A drive wheel whose hub houses a gear stage. Positions are from the tyre's mid-plane, outward positive.

- Carries a puncture-proof 57-203 tyre: 203 mm seat, 36 mm between the lips.
- Runs on a 10 × 26 × 8 bearing from +6 to +14, and on a second bearing in a separate inboard cover.
- That cover meets the hub's mouth at -22 with a 106 mm flange and a 94.35 mm spigot reaching to -16; six M3 screws on a 100 mm circle hold it.
- A steel gear ring, 94.06 mm across and knurled on its inboard half, is pressed in from inboard and lies from -10.5 to -1.
- Between ring and bearing a fixed carrier needs 35 mm of radius.
- Peak torque 12 N m; 170 N standing load, with knocks.
- Used on wet grass and paving. Quantity: 400 a year.

Rim, web and deep hub in one piece would waste most of a billet, and 400 a year don't pay for a die. So it is sand cast in A356, then turned where parts fit, and powder-coated.

The mould parts at +6, in the middle of a 7 mm web. Rim and hub have 2° of draft from there. Six windows lighten the web, and 2.2 mm fillets join it to hub and rim.

The bore steps down from the mouth, so ring and bearing go in from inboard: 94.4 mm clears the gear ring, 94.0 mm grips it, and an 86 mm shoulder stops it. Aluminium outgrows steel by about 0.009 mm per 10 K at this size, so the 0.06 mm of interference is gone some 67 K above room temperature; in a hot hub the ring's knurl carries the torque. About 7 mm of metal surrounds the pressed ring. The bearing seat is 0.015 mm under 26 mm.

The M3 holes are tapped 7 mm deep in the hub's 6.3 mm wall.

The part in CadQuery (millimetres):

```python
"""Wheel."""

from math import cos, radians, sin, tan
import cadquery as cq

PITCH = {3: 0.5}
B6000 = (10, 26, 8, 15.1)
RIM_D, RIM_SEAT_D, RIM_IN_D, RIM_W, RIM_LIP = 216, 203, 192, 44, 4  # the seat takes a 57-203 tyre
HUB_D, HUB_FACE, HUB_EDGE_R = 106, 16, 6
HUB_MOUTH = -RIM_W / 2
SPOKES, WEB_ZS, WEB_R, PARTING, DRAFT = 6, (2.5, 9.5), 2.2, 6, 2
WINDOW_RS, WINDOW_WS, WINDOW_R = (57, 93), (34, 44), 5
RING_D = 94
RING_ZS = (-10.5, -1)
OUTER_BEARING_Z = 6
HUB_SCREW_PCD = 100
SPIGOT_D = 94.4
N7 = 0.015


def polar(r, angle):
    return r * cos(radians(angle)), r * sin(radians(angle))


def circle_of(pcd, count, first=0):
    return [polar(pcd / 2, first + 360 * k / count) for k in range(count)]


def stepped(*rows, bore=False, edge=0.4):
    """Corners (radius, z) of a turned face through rows (diameter, from, to), with a lead-in on each edge."""
    way, corners = -1 if bore else 1, []
    for k, (d, z0, z1) in enumerate(rows):
        drops = [way * (d - rows[n][0]) / 2 if 0 <= n < len(rows) else edge for n in (k - 1, k + 1)]
        a, b = (min(edge, drop) if drop > 0.09 else 0 for drop in drops)
        corners += [(d / 2 - way * a, z0), (d / 2, z0 + a), (d / 2, z1 - b), (d / 2 - way * b, z1)]
    return list(dict.fromkeys((round(r, 4), round(z, 4)) for r, z in corners))


def turned(outside, inside):
    """Ring revolved about z from its half section."""
    return cq.Workplane("XZ").polyline([*outside, *inside[::-1]]).close().revolve(360, (0, 0, 0), (0, 1, 0))


def tapped(size, depth):
    """Cutter for a blind tapped hole up from z = 0, drilled three pitches deeper."""
    core, drilled = (size - PITCH[size]) / 2, depth + 3 * PITCH[size]
    return (
        cq.Workplane("XZ")
        .polyline([(0, 0), (size / 2, 0), (size / 2, depth), (core, depth), (core, drilled), (0, drilled + core * tan(radians(20)))])
        .close()
        .revolve(360, (0, 0, 0), (0, 1, 0))
    )


HUB_SCREWS = circle_of(HUB_SCREW_PCD, SPOKES)
HUB_TAP = 7
WHEEL_IN = stepped((SPIGOT_D, HUB_MOUTH, RING_ZS[0] - 1), (RING_D, RING_ZS[0] - 1, RING_ZS[1]), (RING_D - 8, RING_ZS[1], OUTER_BEARING_Z),
                   (B6000[1] - N7, OUTER_BEARING_Z, OUTER_BEARING_Z + B6000[2]), (B6000[1] - 4, OUTER_BEARING_Z + B6000[2], HUB_FACE), bore=True, edge=0.5)
RIM_OUT = [(RIM_D / 2 - 1, -RIM_W / 2), (RIM_D / 2, 1 - RIM_W / 2), (RIM_D / 2, RIM_LIP - RIM_W / 2), (RIM_SEAT_D / 2, RIM_LIP - RIM_W / 2)]
RIM_OUT += [(r, -z) for r, z in RIM_OUT[::-1]]


def drafted(r, z, way):
    """Radius at height z of a cast wall that has radius r at the parting; way is 1 for a wall that looks outward."""
    return r - way * abs(z - PARTING) * tan(radians(DRAFT))


def wheel_web():
    """Six windows leave the spokes; they are drafted both ways from the parting."""
    (inner, outer), (narrow, wide) = WINDOW_RS, WINDOW_WS
    corners = [(inner - 5, -narrow / 2), (outer + 1, -wide / 2), (outer + 1, wide / 2), (inner - 5, narrow / 2)]
    window = (
        cq.Sketch()
        .polygon([*corners, corners[0]])
        .circle(outer, mode="i")
        .circle(inner, mode="s")
        .clean()
        .vertices()
        .fillet(WINDOW_R)
        .reset()
    )
    cutter = (
        cq.Workplane("XY", origin=(0, 0, PARTING))
        .placeSketch(window)
        .extrude(WEB_ZS[1] - PARTING, taper=-3 * DRAFT)
        .mirror("XY", (0, 0, PARTING), union=True)
    )
    web = turned([(RIM_IN_D / 2 + 2, z) for z in WEB_ZS], [(HUB_D / 2 - 3, z) for z in WEB_ZS])
    for k in range(SPOKES):
        web = web.cut(cutter.rotate((0, 0, 0), (0, 0, 1), (k + 0.5) * 360 / SPOKES))
    return web


def is_web_root(edge):
    """Where the web meets the hub and the rim."""
    return edge.Length() > HUB_D * 3 and round(edge.Center().z, 3) in WEB_ZS


HUB_OUT = [(drafted(HUB_D / 2 + 1.5, z, 1), z) for z in (HUB_MOUTH, PARTING, HUB_FACE)]

hub_section = (
    cq.Sketch()
    .polygon([*HUB_OUT, *WHEEL_IN[::-1], HUB_OUT[0]])
    .vertices(cq.selectors.NearestToPointSelector((*HUB_OUT[-1], 0)))
    .fillet(HUB_EDGE_R)
    .reset()
)
hub = cq.Workplane("XZ").placeSketch(hub_section).revolve(360, (0, 0, 0), (0, 1, 0))
rim = turned(RIM_OUT, [(drafted(RIM_IN_D / 2, z, -1), z) for z in (-RIM_W / 2, PARTING, RIM_W / 2)])

wheel = hub.union(rim).union(wheel_web())
wheel = wheel.edges("%CIRCLE").filter(is_web_root).fillet(WEB_R)

screw_hole = tapped(3, HUB_TAP)
for x, y in HUB_SCREWS:
    wheel = wheel.cut(screw_hole.translate((x, y, HUB_MOUTH)))

result = wheel
```
